Rear half of a toy robot's leg. Datum: the hip axis and the seam with the front half, leg spread, x outward, z up.

- A wheel, 22 × 6 mm, runs on a fixed 2 mm axle at (38.5, -14.2). Its middle is 15 mm behind the seam, and the axle ends 21.5 mm behind it.
- A hip lever's tongue, 6 mm wide and 7 mm thick across the seam, lies inside along z = -1.2, out to x = 30. The lever's hub, 10.4 mm in diameter, turns round the hip axis and ends 11 mm behind the seam.
- The front half brings 2.6 mm pegs at (27, -1.2), (46.5, -1.5) and (50, 7), and spigots for two 2.2 mm screws from behind at (11.9, 6.6) and (11, -9).
- The second peg carries a loose pawl, whose rear face is 2.9 mm in front of the seam. It must stay on.
- The leg swings 65 degrees through a window in the body, from 24 mm below the hip to 12 above, 14.3 mm deep. Gaps must stay under 5 mm.
- The foot takes a 15 N push.
- Each year: 200,000.

The wheel's place shapes this half: the boot has to reach 22.6 mm behind the seam to cover the axle's end, while the thigh stops at 14 mm to pass through the window. It is an ABS moulding with 1.5 mm walls. Filled solid, the thigh's corners beside the screw tubes would be some 4 mm thick and leave sink marks. Three tapered cores from the seam hollow them: two below, 1.5 mm across at the root and 11 mm deep, and one above, 1.2 mm across and 8 mm deep. They leave at least 1 mm of wall all round. Where a screw's well passes closest to the skin, some 3 mm of plastic stays, and a faint mark may still show there.

The wheel runs in a slot with 0.25 mm on each side. The slot lies across the mould's draw, so a slide forms it. A 6 mm boss in the outer cheek holds the axle in a 2.1 mm bore, 3.35 mm deep.

The pegs enter 4.8 mm bosses with a little play, which cement fills. The pawl's boss stands 2.8 mm past the seam and so keeps the pawl on its peg with 0.1 mm to spare. A pocket takes the lever's tongue, and two screw tubes clamp the thigh.

Above the thigh a curved hood, 17.7 mm in radius round the hip, keeps the window filled as the leg swings. A thin apron does the same below.

The model, in FreeCAD:

```python
"""Left leg rear."""

import math
import FreeCAD as App
import Part
from FreeCAD import Vector

LIMB_WALL = 1.5
DRAFT, PIN_DRAFT, SHUT_OFF = 1, 0.6, 3.5  # degrees: walls, bosses and bores, steel on steel
CLEAR, BOSS, WELL, TUBE = 2.4, 4.4, 4.6, 7.2
SPIGOT, SEAT = 1, 1.3  # a boss enters its tube by SPIGOT; SEAT is the floor under the screw's head
THIGH_DEPTH, BOOT_DEPTH, FOOT_DEPTH, HEEL_DEPTH = 14, 15.6, 14.9, 17.6
SET_BACK = 5  # the rear half's boot and wheel stand this much further from the seam than the front half's
THIGH = [(4.6, -13.2, 1.8), (15.8, -15, 1.8), (18.2, -1, 25), (16.8, 11, 1.8), (6.6, 12, 1.8), (7.4, 0, 25)]
KNEE = [(9.5, -11.3, 0), (28, -12.9, 0), (28, 7.4, 0), (9.5, 7.4, 0)]
BOOT = [(17.6, -13.2, 2), (31, -21, 20), (44, -28.8, 9.8), (51, -9.8, 2.2), (40.5, -6, 2), (38.4, 12, 3), (19.2, 9.2, 2), (20.8, -1, 25)]
FOOT = [(34, -9, 3), (47.2, -17.5, 2), (60, 10.6, 5.5), (45.4, 16.6, 9), (31, 7, 3)]
HEEL = [(26.4, -17.2, 2.5), (43.5, -27.6, 9), (49.9, -10.4, 2), (39.6, -6.7, 2), (38.2, 7.4, 2.5), (26.4, 6, 9)]  # the cheek over the wheel
ANKLE, ANKLE_D, ANKLE_BOSS = (38.7, -3.3), 14.6, 8.2
HOOD, HOOD_R, HOOD_TAPER = [(-0.5, 6, 0), (12, 6, 0), (22, 16, 0), (-1.9, 22, 0)], 17.7, 5  # fills the hip window above the thigh through the whole swing
APRON, APRON_R, APRON_T = [(-4.6, -8, 0), (-8.6, -15, 0), (7, -15, 0), (7, -8, 0)], 12.6, 1.7  # shuts it below
THIGH_SCREWS = [(11.9, 6.6), (11, -9)]
THIGH_CORES = [((14.9, 9.1), 1.2, 8), ((13.55, -12.15), 1.5, 11), ((7.6, -11.2), 1.5, 11)]  # hollow the corners beside the screw tubes: place, diameter at the seam, depth
AXLE = (38.5, -14.2)
WHEEL_D = 22
WHEEL_W = 6
WHEEL_Y = 10
WHEEL_GAP = 0.25
AXLE_L = 38
TONGUE_Z, TONGUE_W, TONGUE_T, TONGUE_PEG, HIP_HUB = -1.2, 6, 7, 27, 11
PAWL_PIVOT, PAWL_Y, PAWL_T = (46.5, -1.5), -5.9, 3
PEG_D, PEG_PLAY, TOE_PEG = 2.6, 0.2, (50, 7)  # the seam of the leg's halves is cemented, and the cement fills the pegs' play
SHAFT = 2


def tan(degrees):
    return math.tan(math.radians(degrees))


def rect(x0, x1, z0, z1, r=0):
    return [(x0, z0, r), (x1, z0, r), (x1, z1, r), (x0, z1, r)]


def bends(corners):
    """Each corner with the directions into and out of it, and the angle between them."""
    points = [Vector(x, z, 0) for x, z, _ in corners]
    ways = [(b - a).normalize() for a, b in zip(points, points[1:] + points[:1])]
    for p, a, b, corner in zip(points, ways[-1:] + ways[:-1], ways, corners):
        yield p, a, b, math.atan2(a.cross(b).z, a.dot(b)), corner[2]


def inset(corners, by):
    """The outline moved inward."""
    moved = []
    for p, a, b, turn, r in bends(corners):
        q = p + Vector(-a.y - b.y, a.x + b.x, 0) * (by / (1 + a.dot(b)))
        moved.append((q.x, q.y, r and max(r - by * (1 if turn > 0 else -1), 0.4)))
    return moved


def spans(corners):
    """The lines and arcs round an outline, as control points with weights."""
    knees = list(bends(corners))
    runs = [r * math.tan(abs(turn) / 2) for _, _, _, turn, r in knees]
    fits = [min(1, ((knees[k - 1][0] - knees[k][0]).Length - 0.2) / max(runs[k - 1] + runs[k], 0.01)) for k in range(len(knees))]
    runs = [run * min(fits[k], fits[(k + 1) % len(knees)]) for k, run in enumerate(runs)]
    out = []
    for k, (p, a, b, turn, _) in enumerate(knees):
        out.append([(knees[k - 1][0] + a * runs[k - 1], 1), (p - a * runs[k], 1)])
        if runs[k]:
            out.append([(p - a * runs[k], 1), (p, math.cos(turn / 2)), (p + b * runs[k], 1)])
    return out


def closed(faces):
    """The solid that the faces enclose."""
    skin = Part.makeCompound(faces)
    skin.sewShape()
    return Part.Solid(skin)


def block(corners, y0, y1, taper=DRAFT):
    """A sharp-cornered outline extruded from y0 to y1; it narrows on the way, or widens if the taper is negative."""
    base = [Vector(x, y0, z) for x, z, _ in corners]
    top = [Vector(x, y1, z) for x, z, _ in inset(corners, (y1 - y0) * tan(taper))]
    rings = [base + base[:1], top + top[:1]]
    for k in range(len(base)):
        n = (k + 1) % len(base)
        rings.append([base[k], base[n], top[n], top[k], base[k]])
    return closed([Part.Face(Part.makePolygon(ring)) for ring in rings])


def post(at, d, y0, y1, taper=PIN_DRAFT):
    """A round along y, of diameter d at y0; it narrows toward y1, or widens if the taper is negative."""
    start, way, length = Vector(at[0], y0, at[1]), Vector(0, 1, 0), y1 - y0
    if taper:
        return Part.makeCone(d / 2, d / 2 - length * tan(taper), length, start, way)
    return Part.makeCylinder(d / 2, length, start, way)


def bezier_edge(points, weights):
    curve = Part.BezierCurve()
    curve.setPoles(points)
    for k, weight in enumerate(weights, 1):
        curve.setWeight(k, weight)
    return curve.toShape()


def bezier_face(points, weights):
    surface = Part.BezierSurface()
    surface.increase(len(points) - 1, len(points[0]) - 1)
    for u, (row, row_weights) in enumerate(zip(points, weights), 1):
        for v, (point, weight) in enumerate(zip(row, row_weights), 1):
            surface.setPole(u, v, point, weight)
    return surface.toShape()


def pad(corners, depth, edge, wall=0, full=1.5):
    """A cushion that rises from the parting to a flat top at depth, drawn in by edge (x, z); the higher full, the squarer. With wall: the room inside it."""
    corners, depth = inset(corners, wall), depth - wall
    xs, zs, _ = zip(*corners)
    middle_x, middle_z = (min(xs) + max(xs)) / 2, (min(zs) + max(zs)) / 2
    half_x, half_z = (max(xs) - min(xs)) / 2, (max(zs) - min(zs)) / 2
    lean = depth * tan(SHUT_OFF)
    wide, high = (max(e - wall, lean + 0.5) for e in edge)
    rows = [(0, 0, 0, 1), (lean, lean, depth, full), (wide, high, depth, 1)]

    def place(p, row):
        return Vector(p.x - (p.x - middle_x) * row[0] / half_x, row[2], p.y - (p.y - middle_z) * row[1] / half_z)

    ring = spans(corners)
    sides = [bezier_face([[place(p, row) for p, _ in s] for row in rows], [[w * row[3] for _, w in s] for row in rows]) for s in ring]
    ends = [Part.Face(Part.Wire([bezier_edge([place(p, row) for p, _ in s], [w for _, w in s]) for s in ring])) for row in rows[::2]]
    return closed(sides + ends)


def dome(at, r, depth, rise):
    """A round lobe on the parting, whose last rise is domed."""
    waist = r - (depth - rise) * tan(1.5)
    side = Part.makePolygon([Vector(0, depth, 0), Vector(0, 0, 0), Vector(r, 0, 0), Vector(waist, depth - rise, 0)])
    crown = bezier_edge([Vector(waist, depth - rise, 0), Vector(waist - rise * tan(1.5), depth, 0), Vector(0, depth, 0)], [1, 0.75, 1])
    section = Part.Face(Part.Wire(side.Edges + [crown]))
    body = section.revolve(Vector(0, 0, 0), Vector(0, 1, 0), 360)
    return body.rotated(Vector(0, 0, 0), Vector(0, 1, 0), 97).translated(Vector(at[0], 0, at[1]))


def union(shapes):
    return shapes[0].multiFuse(shapes[1:]).Solids[0]


def screw_tube(at, mate, root, out):
    """The rear half: a tube from root, the socket for the spigot with the screw's hole, and the well for its head."""
    seat = mate + SPIGOT + SEAT
    return post(at, TUBE, mate, root, -PIN_DRAFT), [post(at, BOSS + 0.2, mate - 0.2, mate + SPIGOT, 0), post(at, CLEAR, mate, seat + 0.2, 0)], post(at, WELL, seat, out, -PIN_DRAFT)


def leg_bodies(wall=0):
    hood = post((0, 0), 2 * (HOOD_R - wall), 0, HIP_HUB - wall, HOOD_TAPER).common(block(inset(HOOD, wall), 0, HIP_HUB + 1))
    return [pad(BOOT, BOOT_DEPTH + SET_BACK, (4.4, 4.4), wall, 2.2), pad(THIGH, THIGH_DEPTH, (2.2, 2.6), wall, 2.4), pad(KNEE, THIGH_DEPTH - 1.3, (2, 2.6), wall, 2.4),
            pad(FOOT, FOOT_DEPTH + SET_BACK, (4.4, 4.4), wall, 1.9), pad(HEEL, HEEL_DEPTH + SET_BACK, (3.6, 3.6), wall, 2.6), hood.Solids[0]]


def wheel_slot():
    reach = WHEEL_D / 2 + 0.7
    width = WHEEL_W + 2 * WHEEL_GAP
    y0 = WHEEL_Y + SET_BACK - width / 2
    corners = [(-reach - 1.5, -45, 0), (reach + 1.5, -45, 0), (reach, reach, reach), (-reach, reach, reach)]
    edges = []
    for s in spans([(AXLE[0] + x, AXLE[1] + z, r) for x, z, r in corners]):
        p = [Vector(q.x, y0, q.y) for q, _ in s]
        if len(p) == 2:
            edges.append(Part.LineSegment(p[0], p[1]).toShape())
        else:
            w = s[1][1]
            middle = (p[0] + p[1] * (2 * w) + p[2]) * (1 / (2 + 2 * w))
            edges.append(Part.Arc(p[0], middle, p[2]).toShape())
    return Part.Face(Part.Wire(edges)).extrude(Vector(0, width, 0))


def make_left_leg_rear():
    cheek = HEEL_DEPTH + SET_BACK
    ankle = [post(ANKLE, ANKLE_D + 0.8, cheek - 5, cheek + 0.4, 4), dome(ANKLE, ANKLE_BOSS / 2 + 0.4, cheek + 2.2, 2.2)]
    apron_ring = post((0, 0), 2 * APRON_R, 0, HIP_HUB, DRAFT).cut(post((0, 0), 2 * (APRON_R - APRON_T), -1, HIP_HUB + 1, -DRAFT))
    apron = block(APRON, 0, HIP_HUB + 1).common(apron_ring)
    skin, room = leg_bodies() + ankle + [apron.Solids[0]], leg_bodies(LIMB_WALL)
    room += [post(ANKLE, ANKLE_D - 2.4, cheek - 6, cheek - 1.1, 4), dome(ANKLE, ANKLE_BOSS / 2 - 1.2, cheek + 0.6, 1.2)]
    room.append(block(rect(3, 11, TONGUE_Z - TONGUE_W / 2 - 0.05, TONGUE_Z + TONGUE_W / 2 + 0.05), 0, TONGUE_T / 2 + 0.05, SHUT_OFF))

    # the pawl's boss stands proud of the seam: stock for it, and the room around it
    pawl_end = PAWL_Y + PAWL_T + 0.1
    skin.append(post(PAWL_PIVOT, 6, pawl_end, 1, 0))
    room.append(post(PAWL_PIVOT, 8, pawl_end - 1, 1, 0))

    hub, axle_end = WHEEL_Y + SET_BACK + WHEEL_W / 2 + WHEEL_GAP, SET_BACK / 2 + AXLE_L / 2 + 0.1
    inside, outside = [post(AXLE, 6, hub, cheek, 0)], [wheel_slot()]
    cored = [post(AXLE, SHAFT + 0.1, hub - 0.2, axle_end, 0)]
    pegs = [((TONGUE_PEG, TONGUE_Z), -TONGUE_T / 2 - 0.05, TONGUE_T / 2 + 0.05), (PAWL_PIVOT, PAWL_Y - 0.1, pawl_end), (TOE_PEG, -0.3, 0)]
    for at, low, high in pegs:
        inside.append(post(at, PEG_D + 2.2, high, cheek, -PIN_DRAFT))
        cored.append(post(at, PEG_D + PEG_PLAY - 2 * (high - low + 0.8) * tan(PIN_DRAFT), high - 0.2, FOOT_DEPTH + SET_BACK - 2.5))
    for (x, z), out in zip(THIGH_SCREWS, (1, -1)):
        tube, socket, well = screw_tube((x, z), 0, THIGH_DEPTH, THIGH_DEPTH + 1)
        inside.append(tube)
        cored += socket
        outside.append(well)
        z0, z1 = sorted((z - out * 2.4, z + out * 6))
        inside.append(block(rect(x - (6 if out < 0 else 0), x + 4.3, z0, z1), 0, THIGH_DEPTH, -PIN_DRAFT))
    cored += [post(at, d, -0.2, depth, DRAFT) for at, d, depth in THIGH_CORES]

    shell = union(skin).removeSplitter()
    shell = shell.cut(union(room).cut(inside).Solids)
    return shell.cut(cored + outside).removeSplitter()


result = make_left_leg_rear()
Part.show(result)
```
